A small quadcopter needs an upper deck that holds its camera between the propellers. We build 250 a year, one deck in each. Measure in mm from the centre of the deck's underside, front toward −y.

- It rests on two posts, 5.5 across flats, at (±15, 0), and takes M3 screws from above.
- The camera unit is two upright boards, 20 wide and 3.9 thick overall, lower edges level. The front face's centre is at (0, −1.2, 10.2), 7 above the lower edge, tilted 15° up. An 8.2 square lens holder is centred on it. Parts 0.9 high cover the middle 15 of the back.
- Propeller discs, 57 across, turn at (±32, ±32), z = 9.7.
- Two 1.2 mm camera leads rise from below near (8, 12) and must stay out of the rear left disc.
- A 0.6 mm aerial wire rises at (0, 12.6).
- Camera and 5 g payload press with 1 N in a hard landing.

With only 1 N to carry, the deck can be a 2 mm plate, tapered from 28 mm at the hips to 10.6 mm at nose and tail, with round ears over the posts. It is printed in PETG on its underside. The cradle leans just 15 degrees, so it needs no support.

The cradle is 20.5 mm wide inside, with 1.3 mm walls and 0.25 mm of play round the boards. It takes in their lowest 4.8 mm, and its rim stays below the blades' plane. With that play the boards could lift out, so a bead of hot melt fixes the front one to the cradle; it peels off for a change. A recess 17 mm wide and 1.6 mm deep clears the parts on the back. A 10 mm notch in the front wall passes the lens holder with 0.3 mm below it.

Behind the cradle stands a clip for the two leads. Its slot is 2.7 × 1.4 mm, and its 0.9 mm throat opens to the side, so 1.2 mm leads snap in one after the other. The aerial wire passes through a slot in the tail; the nose has a matching one.

The part in FreeCAD (millimetres):

```python
"""Camera deck."""

import FreeCAD as App
import Part
from FreeCAD import Vector

ROD_H = 3
POST_X = 15
SCREW_HOLE = 3.4  # clearance for M3
POST_H = 12
DECK_Z = ROD_H + POST_H
DECK_T = 2
DECK_BEVEL = 1.4
NOSE_W, NOSE_Y = 10.6, 15
DECK_W, DECK_HIP_Y = 28, 1.5
DECK_EAR_R = 3.2
SLOT_Y, SLOT_W = (9, 13), (13, 8.2)  # near and far edge
CRADLE_WALL = 1.3
CRADLE_PLAY = 0.25
CRADLE_TOP = -2.2  # from the lens axis
CRADLE_RECESS_W, CRADLE_RECESS = 17, 1.6  # room for the transmitter's parts
CRADLE_LEAD_IN = 0.3
NOTCH_W, NOTCH_Y = 10, -4.4
CLIP_AT, CLIP_H, CLIP_WALL = (7.8, 6.4), 6, 1.3  # behind the cradle: it keeps the camera's leads out of the rear left propeller
CLIP_SLOT, CLIP_THROAT = (2.7, 1.4), 0.9  # the leads are pressed in sideways, one after the other
CAMERA_TILT = 15
CAMERA_Y, CAMERA_Z = -1.2, 25.2
CAMERA_W, CAMERA_H, CAMERA_T = 20, 14, 0.8
BOARD_GAP = 2.3
VTX_T = 0.8
VTX_Z = -(CAMERA_T + BOARD_GAP + VTX_T)
CAMERA = App.Placement(Vector(0, CAMERA_Y, CAMERA_Z), App.Rotation(Vector(1, 0, 0), 90 - CAMERA_TILT))


def prism(points, height):
    points = [Vector(x, y, 0) for x, y in points]
    return Part.Face(Part.makePolygon(points + points[:1])).extrude(Vector(0, 0, height))


def rounded_box(length, width, height, radius, corner):
    box = Part.makeBox(length, width, height, corner)
    return box.makeFillet(radius, [e for e in box.Edges if e.BoundBox.ZLength > height / 2])


def slot(centers, radius, height, x=0, y=0):
    left, right = x - centers / 2, x + centers / 2
    a, b = Vector(left, y - radius, 0), Vector(right, y - radius, 0)
    c, d = Vector(right, y + radius, 0), Vector(left, y + radius, 0)
    outline = Part.Wire([
        Part.LineSegment(a, b).toShape(),
        Part.Arc(b, Vector(right + radius, y, 0), c).toShape(),
        Part.LineSegment(c, d).toShape(),
        Part.Arc(d, Vector(left - radius, y, 0), a).toShape(),
    ])
    return Part.Face(outline).extrude(Vector(0, 0, height))


inside = CAMERA_W + 2 * CRADLE_PLAY
front, back = CRADLE_PLAY, VTX_Z - CRADLE_PLAY
seat = App.Placement(Vector(0, 0, -DECK_Z), App.Rotation()) * CAMERA
rim = seat * App.Placement(Vector(0, CRADLE_TOP, 0), App.Rotation(Vector(1, 0, 0), -90))  # its y runs to the rear

half = [(NOSE_W / 2, -NOSE_Y), (DECK_W / 2, -DECK_HIP_Y), (DECK_W / 2, DECK_HIP_Y), (NOSE_W / 2, NOSE_Y)]
deck = prism(half + [(-x, -y) for x, y in half], DECK_T)
deck = deck.makeChamfer(DECK_BEVEL, [e for e in deck.Edges if e.CenterOfMass.z > DECK_T - 0.01])
deck = deck.fuse(slot(2 * POST_X, DECK_EAR_R, DECK_T)).removeSplitter()

# cradle, leaning back with the camera
cradle = rounded_box(
    inside + 2 * CRADLE_WALL,
    front - back + CRADLE_RECESS + 2 * CRADLE_WALL,
    CAMERA_H,
    1,
    Vector(-inside / 2 - CRADLE_WALL, -front - CRADLE_WALL, -CAMERA_H),
).transformed(rim.toMatrix())
above = Part.makeBox(2 * DECK_W, 4 * NOSE_Y, 2 * CAMERA_H, Vector(-DECK_W, -2 * NOSE_Y, 0))
deck = deck.fuse(cradle.common(above)).removeSplitter()

# clip for the camera's leads, open to the side
clip_w, clip_d = CLIP_SLOT[0] + 2 * CLIP_WALL, CLIP_SLOT[1] + 3 * CLIP_WALL
clip_back = CLIP_AT[1] + CLIP_SLOT[1] / 2 + CLIP_WALL
clip = rounded_box(clip_w, clip_d, CLIP_H, 1, Vector(CLIP_AT[0] - clip_w / 2, clip_back - clip_d, 0))
deck = deck.fuse(clip).removeSplitter()
deck = deck.cut(slot(CLIP_SLOT[0] - CLIP_SLOT[1], CLIP_SLOT[1] / 2, CLIP_H, *CLIP_AT))
deck = deck.cut(Part.makeBox(DECK_W / 2, CLIP_THROAT, CLIP_H, Vector(CLIP_AT[0], CLIP_AT[1] - CLIP_THROAT / 2, 0)))

depth = CAMERA_H / 2 + CRADLE_TOP
pocket = Part.makeBox(inside, front - back, depth, Vector(-inside / 2, -front, -depth))
recess = Part.makeBox(
    CRADLE_RECESS_W, front - back + CRADLE_RECESS, depth, Vector(-CRADLE_RECESS_W / 2, -front, -depth)
)
pocket = pocket.fuse(recess).removeSplitter().transformed(rim.toMatrix())
deck = deck.cut(pocket).removeSplitter()

to_rim = rim.inverse()
lead_in = []
for edge in deck.Edges:
    p = to_rim.multVec(edge.CenterOfMass)
    if (
        abs(p.z) < 0.01
        and abs(p.x) < inside / 2 + 0.01
        and -front - 0.01 < p.y < -back + CRADLE_RECESS + 0.01
    ):
        lead_in.append(edge)
deck = deck.makeChamfer(CRADLE_LEAD_IN, lead_in)

notch = Part.makeBox(NOTCH_W, CAMERA_H / 2, 2 * CRADLE_WALL, Vector(-NOTCH_W / 2, NOTCH_Y, 0))
deck = deck.cut(notch.transformed(seat.toMatrix()))

# slots in nose and tail
tail_slot = prism(
    [
        (SLOT_W[0] / 2, SLOT_Y[0]),
        (SLOT_W[1] / 2, SLOT_Y[1]),
        (-SLOT_W[1] / 2, SLOT_Y[1]),
        (-SLOT_W[0] / 2, SLOT_Y[0]),
    ],
    DECK_T,
)
deck = deck.cut(tail_slot)
deck = deck.cut(tail_slot.rotated(Vector(0, 0, 0), Vector(0, 0, 1), 180))
for x in (POST_X, -POST_X):
    deck = deck.cut(Part.makeCylinder(SCREW_HOLE / 2, DECK_T, Vector(x, 0, 0)))

result = deck.removeSplitter()
Part.show(result)
```
